- Function: the last wheel before the output in a mini servo's gear train. It passes 0.31 N·m at stall to the pinion that carries it, in both directions.
- Driving pinion: nine teeth, module 0.3, 20°, shift +0.5, hardened steel, 5.25 mm away. Ratio 26:9.
- Carrying pinion: twelve teeth, module 0.3, shift +0.5, turned down to 3.8 mm across at the seat.
- Axial room: 2.8 mm, between a wheel sweeping below and the output wheel above.
- Radial room: 4.45 mm from the axis, to the case wall and the output's hub.
- Greased, about 360 rpm, dust kept out by the case.
- Quantity: 6,000 a year.

With 26 teeth shifted in by 0.5, the tip circle is 8.1 mm, which leaves 0.4 mm to the nearest neighbour. The width takes what the stack allows: 2.4 mm, with 0.2 mm of air above and below.

The tooth force is 0.31 / 0.0039 = 79 N. That gives 79 / (2.4 × 0.3) = 110 MPa before form, notch and rim factors, which I expect to bring it to several hundred. Brass would yield, so the wheel is 16MnCr5, turned, hobbed and case-hardened to match its driver.

The hole repeats the carrier's twelve teeth, so their flanks carry the torque. It is drilled 3.2 mm, just over the carrier's root circle, and the broach then cuts only the tooth spaces. At the tips it is 0.01 mm tight on the 3.8 mm seat, which stops the wheel from creeping along. Nearly 1.5 mm of rim is left under the teeth.

The model, in CadQuery:

```python
"""Fourth gear."""

import math
import cadquery as cq

STAGES = [(0.15, 10, 32, 0.7), (0.3, 7, 28, 0.8), (0.3, 9, 26, 1.2), (0.3, 9, 26, 2.4), (0.3, 12, 32, 4)]
SHIFTS = [0.5, 0.55, 0.5, 0.5, 0.5]  # pinions are shifted out and wheels in
PRESSURE_ANGLE = 20
BACKLASH = 0.008
STUB_PRESS = 0.01
STUBS = {1: (2.3, 1.7), 2: (2.9, 2.3), 3: (2.9, 2.3), 4: (3.8, 3.2)}  # a pinion's teeth are turned down to key its wheel: their tips, the wheel's drilled hole


def wheel_d(stage):
    module, _, count, _ = STAGES[stage]
    return module * (count + 2 * (1 - SHIFTS[stage]))


def root_d(module, count, shift):
    return module * (count + 2 * (shift - 1.25))


def teeth(module, count, shift, tip_d):
    """The outline of a hobbed involute gear, with rounded roots and a tooth on +X."""
    alpha = math.radians(PRESSURE_ANGLE)
    pitch_r, root_r, tip_r = module * count / 2, root_d(module, count, shift) / 2, tip_d / 2
    base_r = pitch_r * math.cos(alpha)
    start_r = math.hypot(base_r, max(pitch_r * math.sin(alpha) - module * (1 - shift) / math.sin(alpha), 0))
    thickness = module * (math.pi / 2 + 2 * shift * math.tan(alpha)) - BACKLASH

    def half(r):
        roll = math.acos(min(base_r / r, 1))
        return thickness / (2 * pitch_r) + math.tan(alpha) - alpha - math.tan(roll) + roll

    def polar(r, angle):
        return r * math.cos(angle), r * math.sin(angle)

    radii = [start_r + (tip_r - start_r) * (k / 4) ** 1.5 for k in range(5)]
    step, foot = 2 * math.pi / count, half(start_r)
    outline = cq.Workplane("XY").moveTo(*polar(start_r, -foot))
    for k in range(count):
        middle = k * step
        outline = (
            outline
            .spline([polar(r, middle - half(r)) for r in radii[1:]], includeCurrent=True)
            .threePointArc(polar(tip_r, middle), polar(tip_r, middle + half(tip_r)))
            .spline([polar(r, middle + half(r)) for r in radii[-2::-1]], includeCurrent=True)
            .threePointArc(polar(root_r, middle + step / 2), polar(start_r, middle + step - foot))
        )
    return outline.close()


def stub_hole(k, depth):
    """The broached hole of wheel k: the teeth of its pinion, tight on their turned-down tips."""
    module, count, _, _ = STAGES[k]
    drilled = cq.Workplane("XY").circle(STUBS[k][1] / 2).extrude(depth)
    return teeth(module, count, SHIFTS[k], STUBS[k][0] - STUB_PRESS).extrude(depth).union(drilled)


k = 4

module, _, count, width = STAGES[k - 1]
gear = (
    teeth(module, count, -SHIFTS[k - 1], wheel_d(k - 1))
    .extrude(width)
    .cut(stub_hole(k, width))
)

result = gear
```
